The fingertips of our prosthetic hand are bare metal and need a soft gripping face that the wearer can replace without tools. 1,500 a year.

Datum: the fingertip, x forward, z to the back of the finger.

- The tip is 11 mm wide and ends in a half ellipse 8 mm long. Its palm side is cut flat at z = -0.4, from x = -14.5 forward. Below the nail, from z = 2.8 down, the half ellipse is set back 0.4 mm, so the flat ends at x = -0.4.
- In that flat is a pocket up to z = 2.6. It follows the nail's outline 1.3 mm inside it, which leaves a wall of 0.9 mm at the very front, and starts at x = -13.5, where its two corners have a radius of 1.6 mm.
- A post, 4.2 mm in diameter, stands in the pocket at x = -7.8 and ends at z = -3.2. Between z = -2.05 and -0.45 it is cut to a neck 2 mm thick, measured along x, which leaves a head.

The pinch is up to 667 N, with sideways drag. The pad meets sweat, soap, sun and rough tools. Keep it above z = -6.

Sun, sweat and soap point to EPDM, press moulded. Rubber also solves the fixing: it can stretch over the post's head and close behind it.

The outside is a dome like a finger pad, down to z = -5.2 and 10.4 mm wide. It stays just inside the metal's edge, so drag doesn't peel it. Spread over roughly 120 mm², the full pinch is about 5.5 MPa.

On top, a plug fills the pocket to within 0.1 mm of its roof. It is 0.05 mm larger than the pocket all round, so it sits without rattling, and its 2.9 mm of height shares the sideways drag with the post.

The hole for the post is 4.0 mm across, 0.2 mm under size to grip it. Two ridges inside it fill the cuts beside the neck and hold the pad behind the head. Under the post 1.8 mm of rubber remains, so the metal isn't felt through it.

The part in FreeCAD (millimetres):

```python
"""Fingertip pad."""

import math
import FreeCAD as App
import Part
from FreeCAD import Vector


RUN = 0.05  # the plug's oversize all round, the gap behind the pad, and the grooves' distance from the flat
DISTAL_CHEEK = 5.5
TIP_HALF = DISTAL_CHEEK
TIP_ROUND = 8
PAD_L, PAD_Z, PAD_LIP, PAD_ROOF = 14.5, -0.4, 1.3, 2.6
PAD_POST_D, PAD_POST_X, PAD_POST_END, PAD_GRIP = 4.2, -7.8, -3.2, 0.2
POST_NECK, POST_GROOVE = 2, 1.6  # two grooves leave the post a head, behind which the pad snaps


def spline(points, first, last):
    """A cubic curve through points at the parameters 0, 1, 2 and so on, with the given end derivatives."""
    n = len(points) - 1
    poles = [points[0], points[0] + first * (1 / 3), *points[1:-1], points[-1] - last * (1 / 3), points[-1]]
    for _ in range(60):  # settles the inner poles
        for k in range(1, n):
            a = 1 / 4 if k == 1 else 1 / 6
            c = 1 / 4 if k == n - 1 else 1 / 6
            poles[k + 1] = (points[k] - poles[k] * a - poles[k + 2] * c) * (1 / (1 - a - c))
    curve = Part.BSplineCurve()
    curve.buildFromPolesMultsKnots(poles, [4] + [1] * (n - 1) + [4], [float(k) for k in range(n + 1)], False, 3)
    return curve.toShape()


def section(x, y0, y1, z0, z1, above, below, mid):
    """The outline across x, widest at height mid. Fullness 2 is an ellipse, 6 nearly a rectangle."""
    y, half, edges = (y0 + y1) / 2, (y1 - y0) / 2, []
    for high, power in ((z1 - mid, above), (z0 - mid, below)):
        turns = [k * math.pi / 400 for k in range(401)]
        rise = [abs(math.sin(t)) ** (2 / power) if 0 < k < 400 else 0 for k, t in enumerate(turns)]
        fine = [Vector(x, y + half * math.copysign(abs(math.cos(t)) ** (2 / power), math.cos(t)), mid + high * r) for t, r in zip(turns, rise)]
        run = [0]
        for a, b in zip(fine, fine[1:]):
            run.append(run[-1] + (b - a).Length)
        points = [fine[0]]
        for k in range(1, 12):
            s = run[-1] * k / 12
            i = sum(r <= s for r in run) - 1
            points.append(fine[i] + (fine[i + 1] - fine[i]) * ((s - run[i]) / (run[i + 1] - run[i])))
        points.append(fine[-1])
        ways = [Vector(0, 0, math.copysign(run[-1] / 12, way * high)) for way in (1, -1)]
        edges.append(spline(points, *ways))
    return Part.Wire(edges)


def even(rows, count):
    """Rows at even steps, on curves that pass through the given ones and never overshoot them."""
    steps = [math.hypot(b[0] - a[0], max(abs(v - u) for u, v in zip(a[1:5], b[1:5]))) for a, b in zip(rows, rows[1:])]
    rates = [[(v - u) / h for u, v in zip(a, b)] for a, b, h in zip(rows, rows[1:], steps)]
    slopes = [rates[0], *([2 * p * q / (p + q) if p * q > 0 else 0 for p, q in zip(a, b)] for a, b in zip(rates, rates[1:])), rates[-1]]
    out = []
    for i in range(count):
        s, k = i * sum(steps) / (count - 1), 0
        while k < len(steps) - 1 and s > steps[k]:
            s, k = s - steps[k], k + 1
        t, h = s / steps[k], steps[k]
        out.append([(1 + 2 * t) * (1 - t) ** 2 * a + t * (1 - t) ** 2 * h * p + t * t * (3 - 2 * t) * b + t * t * (t - 1) * h * q
                    for a, b, p, q in zip(rows[k], rows[k + 1], slopes[k], slopes[k + 1])])
    return out


def phalanx_skin(rows, mid=0.3):
    rows = [(x, -half, half, palm, back, *fullness) for x, half, palm, back, fullness in rows]
    return Part.makeLoft([section(*r, mid) for r in even(rows, 12)], True, False, False, 8)


def tip_plan(start, inset, z):
    """The fingertip from above: straight sides and a half ellipse."""
    x, half = -TIP_ROUND, TIP_HALF - inset
    ellipse = Part.Ellipse(Vector(x, 0, z), TIP_ROUND - inset, half)
    sides = Part.makePolygon([Vector(x, half, z), Vector(start, half, z), Vector(start, -half, z), Vector(x, -half, z)])
    return Part.Face(Part.Wire([
        Part.ArcOfEllipse(ellipse, -math.pi / 2, 0).toShape(),
        Part.ArcOfEllipse(ellipse, 0, math.pi / 2).toShape(),
        *sides.Edges,
    ]))


def pad_plug(gap=0):
    start = -PAD_L + 1 + gap
    plug = tip_plan(start, PAD_LIP + gap, PAD_Z).extrude(Vector(0, 0, PAD_ROOF - 0.1 - PAD_Z))
    corners = [e for e in plug.Edges if abs(e.CenterOfMass.x - start) < 1e-4 and abs(e.CenterOfMass.y) > 1]
    return plug.makeFillet(1.6, corners)


def post_grooves():
    """The two grooves under the head of the pad's post."""
    r, z = POST_GROOVE / 2, PAD_Z - POST_GROOVE / 2 - RUN
    grooves = []
    for way in (1, -1):
        a = PAD_POST_X + way * (POST_NECK / 2 + r)
        b = PAD_POST_X + way * PAD_POST_D
        profile = Part.Wire([
            Part.Arc(Vector(a, -20, z + r), Vector(a - way * r, -20, z), Vector(a, -20, z - r)).toShape(),
            Part.LineSegment(Vector(a, -20, z - r), Vector(b, -20, z - r)).toShape(),
            Part.Arc(Vector(b, -20, z - r), Vector(b + way * r, -20, z), Vector(b, -20, z + r)).toShape(),
            Part.LineSegment(Vector(b, -20, z + r), Vector(a, -20, z + r)).toShape(),
        ])
        grooves.append(Part.Face(profile).extrude(Vector(0, 40, 0)))
    return grooves


def pad_dome():
    """The pad's outside, which leaves a bright rim of the phalanx bare; x = 0 at the fingertip."""
    rows = [(-PAD_L - 1, 5.2, -5.2, 5, (2, 2.6)), (-8, 5, -5.2, 5, (2, 2.5)), (-5, 4.5, -4.8, 4.5, (2, 2.4)), (-2.5, 3.2, -3.7, 3.5, (2, 2.3)), (-1.2, 1.7, -2.1, 2.2, (2, 2.1)), (-0.8, 0.7, -0.8, 1.2, (2, 2))]
    return phalanx_skin(rows)


def pad_socket():
    """The room for the post in the pad, a little tight on it."""
    low = PAD_POST_END - 0.2
    room = Part.makeCylinder((PAD_POST_D - PAD_GRIP) / 2, PAD_ROOF + 1 - low, Vector(PAD_POST_X, 0, low))
    for groove in post_grooves():
        room = room.cut(groove)
    return room


pad = pad_dome().common(Part.makeBox(1 + PAD_L - RUN, 40, PAD_Z + 9, Vector(-PAD_L + RUN, -20, -9)))
pad = pad.fuse(pad_plug(-RUN)).removeSplitter()
pad = pad.cut(pad_socket())

result = pad
Part.show(result)
```
